Each of a gimbal's three motors has a hollow shaft whose bearings are clamped from the tail. The same place has to carry the angle sensor's magnet. Heights are in mm from the rear bearing's face.
- Shaft: M9 x 0.5 thread, ending at 2.3 and starting 1 mm inside the bearing.
- Bearing: inner ring 10 to 11.3 across; outside that come shields that stand still, 0.3 deeper.
- Magnet: a ring 15 x 11 x 2, magnetised across, read from the side. It must be concentric, clear of the bearing and free of magnetic material inside it.
- Leads come out of the shaft's 6.5 mm bore.
- At one axis a fixed plate lies at 2.7.
- The cap or flange at the shaft's other end can be held while tightening.
- Thrust: 50 N.
- 1,500 a year for the three axes.

With 2.7 mm of height in all, nut and magnet carrier have to be the same piece. It is 2.3 mm thick, level with the shaft's end, and clears the fixed plate by 0.4 mm.

A steel nut would draw the magnet's field through itself and weaken what the sensor reads. Brass doesn't, and C360 cuts quickly and cleanly on an automatic lathe, which counts at 1,500 a year.

The body is 10.95 mm across, so the magnet slides on with 0.025 mm all round for adhesive. At the bearing end a rim 11.6 mm across and 0.3 mm high stops the magnet and holds it off the bearing.

No hexagon fits inside an 11 mm magnet. One slot across the end face, 1.5 mm wide and 0.7 deep, takes a forked driver that straddles the shaft's end. Thread locker holds the setting.

The part in CadQuery (millimetres):

```python
"""Shaft nut. The encoder's magnet is bonded round it."""

import cadquery as cq

EDGE = 0.2  # break at the seams
GAP = 0.3
GLUE = 0.025
TAIL_D = 9
NUT_R, NUT_SLOT = 5.8, (1.5, 0.7)
MAGNET_BORE = 5.5
MAGNET_T = 2
NUT_T = GAP + MAGNET_T


def section(points):
    """The half section of a turned piece, as radius and z."""
    return cq.Workplane("XZ").polyline(points).close()


NUT_OUTSIDE = [(MAGNET_BORE - GLUE - EDGE, NUT_T), (MAGNET_BORE - GLUE, NUT_T - EDGE), (MAGNET_BORE - GLUE, GAP), (NUT_R, GAP), (NUT_R, 0)]

nut = (
    section(NUT_OUTSIDE + [(TAIL_D / 2 + EDGE, 0), (TAIL_D / 2, EDGE), (TAIL_D / 2, NUT_T)])
    .revolve(360, (0, 0, 0), (0, 1, 0))
    .cut(
        cq.Workplane("XY", origin=(0, 0, NUT_T))
        .rect(3 * NUT_R, NUT_SLOT[0])
        .extrude(-NUT_SLOT[1])
    )
)

result = nut
```
